The lift cylinder of a pallet truck pushes up on the fork carriage through a 20 mm pin. Two plates, one each side of the cylinder's eye, carry that pin on the carriage. Design the plate.

The carriage is an upright steel plate 20 thick. The pin's axis is 118 in front of its face. The cylinder's eye is 20 wide and 40 in diameter, and the two plates' inner faces stand 22 apart.

At the relief valve's setting the cylinder pushes with 21 kN, half on each plate, and it comes near that at every full load. From 35 below the pin downward, keep within 90 of the carriage, because the cylinder's barrel rises there as the forks sink. Keep within 50 above the pin. The carriage's face is free for 250 below it. 600 a year.

Each plate carries 10.5 kN on an arm of 118 mm, which puts 1.24 kN m into the carriage. A short lug would press that into a small patch of the 20 mm plate, so I run the root down as a rib. It is welded over 268 mm, from 28 above the pin to 240 below.

The part is 10 mm S355. An arm with a 44 mm boss holds the pin, which bears with 10,500 / (20 x 10) = 53 MPa. The rib joins the arm 86 from the carriage, inside the limit that the barrel sets, and tapers to 20 at its foot.

The weakest section is where the arm leaves the rib. Leaving out the radius under the arm, it is about 49 high there and 32 from the pin: 336 N m on 4000 mm³, some 84 MPa. That is just under a quarter of yield, which is sensible for a load that repeats at every lift, but a sharp inner corner just there, on the edge that the load pulls, would more than double the stress locally and could start a crack. So that corner has a radius of 10, which keeps the peak to about one and a half times, some 126 MPa. It ends 34 below the pin and so stays clear of the barrel's limit.

It is laser-cut. The 20 mm hole is reamed through both plates after welding and chamfered for the pin.

The model, in FreeCAD:

```python
"""Carriage rib. z is up, and y runs from the pin toward the carriage, whose face is y = 6; the pin's axis is at y = -112, z = 500. The plate's middle is x = 0."""

import math
import FreeCAD as App
import Part
from FreeCAD import Vector


def polar(radius, degrees, centre=(0, 0)):
    return centre[0] + radius * math.cos(math.radians(degrees)), centre[1] + radius * math.sin(math.radians(degrees))


LEAD_IN = 0.6
CARRIAGE_FRONT = 6
RIB_FOOT = 260
PIN_D = 20
LUG_T = 10
CYLINDER_Y = -112
CYLINDER_TOP = 500


def plate(edges):
    """A plate LUG_T thick, its middle at x = 0, from the edges of its outline in the plane x = -LUG_T / 2."""
    return Part.Face(Part.Wire(edges)).extrude(Vector(LUG_T, 0, 0))


def point(p):
    return Vector(-LUG_T / 2, p[0], p[1])


def outline(corners):
    """The edges of a polygon with corners (y, z)."""
    return Part.makePolygon([point(c) for c in corners + corners[:1]]).Edges


def lever(bosses):
    """The taut outline round bosses (y, z, radius), listed anticlockwise; radius 0 is a sharp corner."""
    pairs = list(zip(bosses, bosses[1:] + bosses[:1]))
    angles = [math.degrees(math.atan2(b[1] - a[1], b[0] - a[0]) - math.acos((a[2] - b[2]) / math.dist(a[:2], b[:2]))) for a, b in pairs]
    edges = []
    for (a, b), before, angle in zip(pairs, angles[-1:] + angles, angles):
        if a[2]:
            edges.append(Part.Arc(*(point(polar(a[2], before + (angle - before) % 360 * k / 2, a)) for k in range(3))).toShape())
        edges.append(Part.LineSegment(point(polar(a[2], angle, a)), point(polar(b[2], angle, b))).toShape())
    return edges


def lead_in(part, diameter):
    """Chamfers the mouths of the reamed or bored holes of this size."""
    mouths = [e for e in part.Edges if isinstance(e.Curve, Part.Circle) and e.isClosed() and abs(2 * e.Curve.Radius - diameter) < 0.01]
    return part.makeChamfer(LEAD_IN, mouths)


def make_carriage_rib():
    arm = plate(lever([(CARRIAGE_FRONT, CYLINDER_TOP - 34, 0), (CARRIAGE_FRONT, CYLINDER_TOP + 28, 0), (CYLINDER_Y, CYLINDER_TOP, 22)]))
    web = plate(outline([(CARRIAGE_FRONT, RIB_FOOT), (CARRIAGE_FRONT, CYLINDER_TOP), (-80, CYLINDER_TOP), (-80, CYLINDER_TOP - 60), (CARRIAGE_FRONT - 20, RIB_FOOT)]))
    rib = arm.fuse(web).removeSplitter()
    rib = rib.cut(Part.makeCylinder(PIN_D / 2, LUG_T + 2, Vector(-LUG_T / 2 - 1, CYLINDER_Y, CYLINDER_TOP), Vector(1, 0, 0)))
    rib = lead_in(rib, PIN_D)
    corner = Vector(0, -80, CYLINDER_TOP - 25)
    inner = min(rib.Edges, key=lambda e: e.CenterOfMass.distanceToPoint(corner))
    return rib.makeFillet(10, [inner])  # the inner corner under the arm, which the load pulls


result = make_carriage_rib()
Part.show(result)
```
